The top of a small quadcopter needs a cover that also forms the upper half of two arm hinges and shows a grille pattern round its nose. From the centre plane, y forward and z up from the floor: the lower shell meets it at z 23 behind y -8 and z 29.5 ahead of y -1, with 1.7 mm screws from below at (±20, 37) and (±8, -47), where towers that end at z 29.5 take its bosses in sockets 1 deep, and at the hinges at (±24, 17), where half posts end at z 33; arm roots fill z 29.6 to 36, swing from 31° ahead of crosswise to 90.5° behind it, and bring 0.48 N of lift at 74 mm, while their leads loop up to z 43. Beside each hinge, at x ±17.35, the lower shell holds a detent leaf on edge, whose top at z 34.7 must be kept down. A sensor box 27.6 x 34.6 stands on it at z 43, centred at y -3.6, held by 1.7 mm screws from below at (8.6, 5) and (-8.6, -13), with its lead going down inside; an 8.6 mm button at y -30.8, its flange's top at z 38.6, may rise 0.4; two lamp lenses, 11.6 x 5.2, sit at (±21.9, 49.2); 100,000 a year, dry use.

Most of this piece is skin, so weight decides the wall: 0.95 mm of ABS, injection moulded. Two shoulders rise to z 47.2 over the hinges and leave the lead loops their room, while the back between them stays lower.

A 4 mm post comes down to z 33 at each hinge and meets the half below. Two ribs brace it, and their edges at z 36.1 keep the root from tipping up under lift. The ends of each arm slot are the arm's stops. They lean 3° because the mould's halves close on each other there.

The holes in the hinge posts and the screw bosses run on to 1 mm under the outer surface. If they ended just past the screws, at z 37.7 in the posts and z 34.7 in the bosses, solid plastic about 4 mm thick would stand up to 8.5 mm high under a 0.95 mm skin and leave sink marks on the outside. The wall round each hole is still 1.2 to 1.5 mm thick where it meets the skin, so a faint mark may remain; the first mouldings must be looked at for it. The core pins, 1.35 mm thick, stand up to about 15 mm free, eleven times their thickness, and the melt can bend them: the gates must be placed so that it rises evenly round each pin, and the pins must be inserts that can be changed. Their ends slope with the surface, so they are keyed against turning.

The sensor box sits in a sunken seat with a 1 mm floor, open in the middle for the lead. A collar round the button's hole ends at z 39.0, where it stops the flange. The sides have 2° of draft. The nose grille is three slots 0.3 deep; they lie across the mould's opening, so they take the one slide.

The part in CadQuery (millimetres):

```python
"""Upper shell."""

import math
import cadquery as cq

WALL, DRAFT, LEAD_IN = 1.0, 1.0, 0.3
THIN_WALL = 0.95
BLEND = 0.6
COVE, SHUT_OFF = 0.5, 3  # the radius where walls meet inside; the lean of an edge along which the mould's halves close
PILOT = 1.35
CLEAR = 1.9
BOSS_D = 3.6
SOCKET_DEPTH = 1
TAIL_SEAM = 23
HEAD_SEAM = 29.5
SKIN_DRAFT = 2
SEAM_RAMP = (-8, -1)  # where the seam climbs from the tail's level to the head's
TAIL = [(0, -62.2, 60), (12.9, -60.6, 2.6), (17.5, -48.5, 25), (19, -28, 100)]
HEAD = [(31, 12.4, 2.6), (28.1, 54.3, 16), (0, 66, 45)]
PLAN = [*TAIL, (20, 3.2, 1.5), *HEAD]
TAIL_FACE = [(-63, 23.6), (-52.5, 38.2)]  # y, z
BACK = [(-64, 14.5, 32.6, 3.4), (-54, 16.6, 36.4, 3.8), (-44, 18.5, 39.6, 4.6), (-32, 19.4, 42.7, 5.4), (-19, 19.9, 44.6, 6), (-4, 20.4, 45.7, 6),
        (12, 21, 45.9, 5.6), (27, 21.5, 45, 4.8), (40, 22, 43, 4), (50, 22.5, 40.2, 3), (58, 23, 37.4, 2), (65, 23, 34.8, 1.4)]
BACK_ARCH = [(-1, 1), (-0.92, 0.52), (-0.78, 0.24), (-0.45, 0.06), (0, 0)]  # share of the half width, share of the fall
SHOULDER = [(-3, 16.4, 31.8, 41.4, 46.8), (6, 16.4, 31.6, 41.6, 47.1), (16, 16.4, 31.2, 41.5, 47.2), (27, 16.4, 30.4, 40.6, 46.7), (37, 16.4, 29.8, 39.4, 45.7),
            (45, 16.4, 29, 38, 44.2), (51, 16.4, 27.8, 36.6, 42.5), (55, 16.4, 26.2, 35.2, 40.1), (60, 16.4, 23.4, 32.8, 35.4)]
SHOULDER_ARCH = [(0, 0), (0.13, 0.46), (0.31, 0.9), (0.5, 1), (0.7, 0.9), (0.88, 0.56), (1, 0)]  # share of the width, share of the rise
SHOULDER_END = [(-2.5, 39), (8, 48.2)]  # y, z
HEAD_FLANK = (20, 44)  # x, y: the radius inside a shoulder runs from the waist to the lamp's collar
CREASE_X, CREASE_DEPTH = 11.2, 0.2
GRILLE_Z, GRILLE_PITCH, GRILLE_SLOT, GRILLE_HALF, GRILLE_DEPTH = 32.4, 1.6, 0.8, 21.3, 0.3
FRAME_WIDE, FRAME_PROUD, TAIL_BLEND = 0.9, 0.3, 1.5
LAMP_AT, LAMP_TURN, LAMP_LONG, LAMP_WIDE, LAMP_Z = (21.9, 49.2), 112, 11.6, 5.2, 36.2
LAMP_WEB = [(24, 43.6), (33, 43.6), (33, 60), (20, 60), (20, 54)]  # joins the lens's collar to the wall
BUTTON_Y = -30.8
BUTTON_D = 8.6
BUTTON_FLANGE_Z = 38.6
BUTTON_FREE = 0.4
NOSE_SCREW = (20, 37)
TAIL_SCREW = (8, -47)
ARM_HALF = 5.25
FRONT = dict(pivot=(24, 17), z=27.8, open=31, folded=-90.5, aside=2.5, root=(1.8, 8.2), stop=(8.8, 12.5, 1.1), brace=(65, 13.5, 0.9), leaf_z=29.7)
POST_D = 4
HINGE_PLAY = 0.1
POST_JOINT = 33  # a front arm stands on the lower shell's half of its post, which the upper shell's half meets here
LEAF = (1, 21.2, 5)
LEAF_AT = 6.15
BOX_Y = -3.6
BOX_WIDE = 27.6
BOX_LONG = 34.6
BOX_Z = 43
BOX_SCREWS = [(8.6, 5), (-8.6, -13)]
BOX_GATE_Y = -8
IR_BOARD_Z = 44.7
SIDES = (1, -1)


def tan(degrees):
    return math.tan(math.radians(degrees))


def both(half):
    """A whole outline from its right half."""
    return [*half, *((-x, y, r) for x, y, r in half[::-1] if x)]


def oblong(x0, x1, y0, y1, r=0):
    return [(x0, y0, r), (x1, y0, r), (x1, y1, r), (x0, y1, r)]


def outline(corners, inset=0, z=0):
    """The closed line through rounded corners, moved in by inset, at height z."""
    points = [cq.Vector(c[0], c[1], z) for c in corners]
    hand = math.copysign(1, sum(a.cross(b).z for a, b in zip(points, points[1:] + points[:1])))
    bends = []
    for before, here, after, corner in zip(points[-1:] + points, points, points[1:] + points[:1], corners):
        a, b = (here - before).normalized(), (after - here).normalized()
        turn = math.atan2(a.cross(b).z, a.dot(b)) * hand
        way, inward = math.copysign(1, turn), cq.Vector(0, 0, hand).cross(a + b).normalized()
        tip = here + inward * (inset / math.cos(turn / 2))
        r = max(corner[2] - inset * way, 0.2) if len(corner) > 2 and corner[2] else 0
        run = r * math.tan(abs(turn) / 2)
        bends.append((tip - a * run, tip + inward * (way * r * (1 / math.cos(turn / 2) - 1)), tip + b * run))
    edges = []
    for bend, following in zip(bends, bends[1:] + bends[:1]):
        if (bend[0] - bend[2]).Length > 1e-6:
            edges.append(cq.Edge.makeThreePointArc(*bend))
        if (bend[2] - following[0]).Length > 1e-6:
            edges.append(cq.Edge.makeLine(bend[2], following[0]))
    return cq.Wire.assembleEdges(edges)


def prism(corners, z0, z1, draft=DRAFT, inset=0):
    """An outline drawn from z0 up or down to z1, narrowing by the draft."""
    if not draft:
        return cq.Solid.extrudeLinear(outline(corners, inset, z0), [], cq.Vector(0, 0, z1 - z0))
    return cq.Solid.makeLoft([outline(corners, inset, z0), outline(corners, inset + abs(z1 - z0) * tan(draft), z1)], True)


def peg(at, d, z0, z1, draft=0.5):
    """A round boss or core pin, d across at z0, narrowing toward z1."""
    high = abs(z1 - z0)
    return cq.Solid.makeCone(d / 2, d / 2 - high * tan(draft), high, cq.Vector(*at, z0), cq.Vector(0, 0, z1 - z0))


def across(profile):
    """A side profile (y, z), drawn across the whole width."""
    return cq.Workplane("YZ", origin=(-60, 0, 0)).polyline(profile).close().extrude(120)


def twin(*shapes):
    """Features of the right side, with those of the left."""
    return cq.Workplane("XY").newObject([*shapes, *(s.mirror("YZ") for s in shapes)])


def corner(room, edge):
    """Whether a room's edge is an inside corner of the walls round it."""
    at = edge.positionAt(0.5)
    a, b = (face.normalAt(at) for face in room.Faces() if any(edge.isSame(e) for e in face.Edges()))
    return math.degrees(a.getAngle(b)) > 30 and not room.isInside(at + (a - b) * 0.05)


def shifted(line, by):
    """A straight line, moved square to itself toward its upper side."""
    (a, za), (b, zb) = line
    lift = by * math.hypot(b - a, zb - za) / abs(b - a)
    return [(a, za + lift), (b, zb + lift)]


def turned(x, y, angle):
    """A point in plan, turned about the origin."""
    c, s = math.cos(math.radians(angle)), math.sin(math.radians(angle))
    return x * c - y * s, x * s + y * c


def swung(arm, angle, x, y):
    """Where a point of a right arm lies in plan at an angle."""
    u, v = turned(x, y, angle)
    return arm["pivot"][0] + u, arm["pivot"][1] + v


def evenly(rows, count=15):
    """Rows at even steps of their first column, on curves through the given ones that never overshoot."""
    rates = [[(v - u) / (b[0] - a[0]) for u, v in zip(a, b)] for a, b in zip(rows, rows[1:])]
    slopes = [rates[0], *([2 * p * q / (p + q) if p * q > 0 else 0 for p, q in zip(a, b)] for a, b in zip(rates, rates[1:])), rates[-1]]
    out = []
    for n in range(count):
        at = rows[0][0] + (rows[-1][0] - rows[0][0]) * n / (count - 1)
        k = sum(row[0] < at for row in rows[1:-1])
        step = rows[k + 1][0] - rows[k][0]
        t = (at - rows[k][0]) / step
        out.append([(1 - t) ** 2 * ((1 + 2 * t) * a + t * step * p) + t**2 * ((3 - 2 * t) * b + (t - 1) * step * q) for a, b, p, q in zip(rows[k], rows[k + 1], slopes[k], slopes[k + 1])])
    return out


def arch(points, y, floor=20):
    """A section: a curve through points (x, z), closed by straight sides."""
    curve = [cq.Vector(x, y, z) for x, z in points]
    feet = [curve[-1], cq.Vector(curve[-1].x, y, floor), cq.Vector(curve[0].x, y, floor), curve[0]]
    return cq.Wire.assembleEdges([cq.Edge.makeSpline(curve, parameters=list(range(len(curve)))), *(cq.Edge.makeLine(a, b) for a, b in zip(feet, feet[1:]))])


def steepness(rows, k, column):
    a, b = rows[max(k - 1, 0)], rows[min(k + 1, len(rows) - 1)]
    return math.hypot(1, (b[column] - a[column]) / (b[0] - a[0]))


def back(wall=0):
    rows, shares = evenly(BACK, 12), BACK_ARCH + [(-u, v) for u, v in BACK_ARCH[-2::-1]]
    return cq.Solid.makeLoft([arch([(u * (half - 0.9 * wall), top - wall * steepness(rows, k, 2) - v * (fall - 0.45 * wall)) for u, v in shares], y)
                              for k, (y, half, top, fall) in enumerate(rows)])


def shoulder(wall=0):
    rows, sections = evenly(SHOULDER, 18), []
    for k, (y, x0, x1, edge, crest) in enumerate(rows):
        steep = wall * steepness(rows, k, 4)
        x0, x1, edge, crest = x0 + wall, x1 - 0.9 * wall, edge - 0.6 * steep, crest - steep
        sections.append(arch([(x0 + u * (x1 - x0), edge + v * (crest - edge)) for u, v in SHOULDER_ARCH], y, 21))
    end = shifted(SHOULDER_END, -wall)
    return cq.Workplane(obj=cq.Solid.makeLoft(sections)).cut(across([(-9, 10), (end[0][0], 10), *end, (end[1][0], 60), (-9, 60)]))


def skin(wall=0):
    """The upper shell as a solid body; with wall, the room inside it."""
    roof = cq.Workplane(obj=back(wall)).union(twin(shoulder(wall).val()), clean=False)
    face = shifted(TAIL_FACE, -wall)
    plan = prism(both(PLAN), TAIL_SEAM - wall, 50, SKIN_DRAFT, wall * (1 - tan(SKIN_DRAFT)))
    body = roof.intersect(plan).cut(across([*face, (face[1][0], 60), (face[0][0], 60)])).solids()
    return body if wall else tail_facet(body).edges(">Z").fillet(TAIL_BLEND)


def tail_facet(body):
    (y0, z0), (y1, z1) = TAIL_FACE
    return body.faces(cq.selectors.DirectionSelector(cq.Vector(0, z0 - z1, y1 - y0)))


def upper_room():
    """The hollow of the upper shell: back, tail and shoulders meet the walls in a radius."""
    body = skin(THIN_WALL)
    solid = body.val()
    roof = max((f for f in solid.Faces() if f.normalAt().z > 0.5), key=lambda f: f.Area())
    coves = [edge for face in (roof, tail_facet(body).val()) for edge in face.Edges() if corner(solid, edge)]
    room = cq.Workplane(obj=solid.fillet(COVE, coves))
    flank = prism(oblong(HEAD_FLANK[0], 40, 0, HEAD_FLANK[1]), 10, 60, 0)
    side = room.intersect(flank).solids().val()
    high = [e for e in side.Edges() if e.BoundingBox().zmin > HEAD_SEAM]
    eaves = max(sorted(high, key=lambda e: e.positionAt(0.5).x)[-2:], key=lambda e: e.Length())
    return room.cut(twin(flank), clean=False).union(twin(side.fillet(COVE, [eaves])), clean=False)


def back_height(roof, x, y):
    plumb = cq.Edge.makeLine(cq.Vector(x, y, 60), cq.Vector(x, y, 0))
    return max(v.Z for v in plumb.intersect(roof).Vertices())


def under_seam():
    """All that lies below the seam between the upper and the lower shell."""
    return across([(-90, -10), (-90, TAIL_SEAM), (SEAM_RAMP[0], TAIL_SEAM), (SEAM_RAMP[1], HEAD_SEAM), (90, HEAD_SEAM), (90, -10)])


def arm_slot(arm, lean=DRAFT, reach=24):
    """The room that an arm's root sweeps; its two edges are the end stops, and meet the root's flanks just under their blend."""
    first, last = sorted((arm["open"], arm["folded"]))
    right, left = arm["aside"] - ARM_HALF, arm["aside"] + ARM_HALF
    fan = [swung(arm, first, 7, right), swung(arm, first, reach, right), swung(arm, (first + last) / 2, reach, 0),
           swung(arm, last, reach, left), swung(arm, last, 4, left), swung(arm, (first + last) / 2, -1, 0)]
    return prism(fan, arm["z"], cheeks(arm)[1], lean, -0.02 - (arm["root"][1] - BLEND) * (tan(lean) - tan(DRAFT)))


def cheeks(arm):
    """The heights of the faces below and above an arm's root."""
    return arm["z"] + arm["root"][0] - HINGE_PLAY, arm["z"] + arm["root"][1] + HINGE_PLAY


def about_pivot(arm, angle, shape):
    return shape.moved(cq.Location(cq.Vector(*arm["pivot"], 0), cq.Vector(0, 0, 1), angle))


def hinge_post(arm, foot, top):
    """Pivot post, the two ribs that brace it and hold the root down, and the rib behind the open stop."""
    (low, high), (angle, long, rib), (x0, x1, thick) = cheeks(arm), arm["brace"], arm["stop"]
    away = math.copysign(1, arm["open"] - arm["folded"])
    flank = arm["aside"] + away * (ARM_HALF + 0.2)
    return [peg(arm["pivot"], POST_D, foot + LEAD_IN, top, -0.6), peg(arm["pivot"], POST_D, foot + LEAD_IN, foot, 45),
            *(about_pivot(arm, turn, prism(oblong(1, reach, -rib / 2, rib / 2), high, top, -0.6)) for turn, reach in ((180, LEAF_AT + 0.5), (angle, long))),
            about_pivot(arm, arm["open"], prism(oblong(x0, x1, flank, flank + away * thick), low + 0.1, top, -0.6))]


def lamp_outline(grow=0):
    half, r = LAMP_LONG / 2 + grow, LAMP_WIDE / 2 + grow
    corners = [(-half, -r, r), (0, -r - 0.25, 20), (half, -r + 0.9, r - 0.9), (half, r - 0.9, r - 0.9), (0, r + 0.25, 20), (-half, r, r)]
    spots = [turned(x, y, LAMP_TURN) for x, y, _ in corners]
    return [(LAMP_AT[0] + u, LAMP_AT[1] + v, c[2] * 0.92) for (u, v), c in zip(spots, corners)]


def box_outline(corner=1.7):
    return oblong(-BOX_WIDE / 2, BOX_WIDE / 2, BOX_Y - BOX_LONG / 2, BOX_Y + BOX_LONG / 2, corner)


def box_window(x, y, r):
    """Through the box's base and its seat, clear of the two screws: the way of the sensor's lead and plug."""
    half = [(-x, y, r), (5.4, y, 1), (5.4, 5.6, 1), (x, 5.6, 1)]
    return prism([(side * u, BOX_Y + side * v, bend) for side in SIDES for u, v, bend in half], BOX_Z - 2, IR_BOARD_Z, 0)


def crease(y0, y1):
    """A fine groove in the back that runs out at y1."""
    roof = back()
    stations = [y0 + (y1 - y0) * k / 5 for k in range(6)]
    tips = [back_height(roof, CREASE_X, y) - CREASE_DEPTH * depth for y, depth in zip(stations, (1, 1, 1, 0.9, 0.5, -0.6))]
    return cq.Solid.makeLoft([cq.Wire.makePolygon([cq.Vector(CREASE_X, y, z), cq.Vector(CREASE_X + 1, y, z + 1), cq.Vector(CREASE_X - 1, y, z + 1)], close=True)
                              for y, z in zip(stations, tips)])


def grille_field(grow=0):
    half = GRILLE_PITCH + GRILLE_SLOT / 2 + 0.1 + grow
    return (
        cq.Workplane("XZ", origin=(0, 66, GRILLE_Z))
        .rect(2 * (GRILLE_HALF + grow), 2 * half)
        .extrude(14)
        .edges("|Y")
        .fillet(1.5 + grow)
    )


def nose(inset):
    return prism(both(PLAN), TAIL_SEAM, 40, SKIN_DRAFT, inset)


def grille_frame():
    """The raised rim round the slots."""
    return grille_field(FRAME_WIDE).intersect(nose(-FRAME_PROUD)).cut(grille_field()).cut(nose(WALL / 2))


def grille():
    """Three slots round the nose."""
    field = grille_field(-0.05).cut(nose(GRILLE_DEPTH))
    return (
        cq.Workplane("XZ", origin=(0, 70, GRILLE_Z))
        .rarray(1, GRILLE_PITCH, 1, 3)
        .rect(60, GRILLE_SLOT)
        .extrude(20)
        .intersect(field)
    )


x, y = FRONT["pivot"]
button = (0, BUTTON_Y)

fittings = (
    cq.Workplane(obj=prism(box_outline(), BOX_Z - WALL, 50, -DRAFT, -WALL - 0.1))
    .union(peg(button, BUTTON_D + 2.4, BUTTON_FLANGE_Z + BUTTON_FREE, 50, -DRAFT))
    .union(twin(prism(lamp_outline(WALL), LAMP_Z, 50, -0.7), prism(LAMP_WEB, LAMP_Z, 50, -DRAFT), *hinge_post(FRONT, POST_JOINT, 50)))
    .union(twin(prism(oblong(x - LEAF_AT - 1.6, x - LEAF_AT - 0.2, y - 0.45, y + 0.45), FRONT["leaf_z"] + LEAF[2] + 0.2, 50, -0.6)))  # keeps the leaf down
    .union(twin(*(peg(at, BOSS_D, HEAD_SEAM - SOCKET_DEPTH, 50, -0.7) for at in (NOSE_SCREW, TAIL_SCREW))))
    .intersect(skin(WALL / 2))
)

box_holes = cq.Workplane("XY", origin=(0, 0, BOX_Z - 2)).pushPoints(BOX_SCREWS).circle(CLEAR / 2).extrude(3)
pilots = (  # up to 1 mm under the outer surface, against sink marks
    cq.Workplane("XY", origin=(0, 0, 28))
    .pushPoints([FRONT["pivot"], NOSE_SCREW, TAIL_SCREW])
    .circle(PILOT / 2)
    .extrude(22)
    .intersect(skin(WALL))
)

shell = (
    skin()
    .union(grille_frame())
    .cut(upper_room())
    .cut(under_seam())
    .cut(twin(arm_slot(FRONT, SHUT_OFF)))
    .union(fittings)
    .cut(prism(box_outline(), BOX_Z, 50, -DRAFT, -0.1))
    .cut(twin(prism(lamp_outline(0.05), LAMP_Z - 1, 50, 0.5)))
    .cut(twin(crease(BOX_Y + 15, 40), crease(BOX_Y - 15, -49)))
    .cut(grille())
    .cut(peg(button, BUTTON_D + 0.4, BUTTON_FLANGE_Z, 50, 0.5))
    .cut(prism(oblong(-0.7, 0.7, BUTTON_Y + 3, BUTTON_Y + 6.5), BUTTON_FLANGE_Z, BUTTON_FLANGE_Z + 2.4))  # the button's keyway
    .cut(box_holes)
    .cut(box_window(12, 15.5, 2))
    .cut(prism(oblong(10, BOX_WIDE / 2 + 0.05, BOX_GATE_Y - 2.5, BOX_GATE_Y + 2.5, 0.5), BOX_Z - 2, BOX_Z + 0.5, 0))  # open under the gates of the box's cap and base
    .cut(twin(pilots.val()))
)

result = shell
```
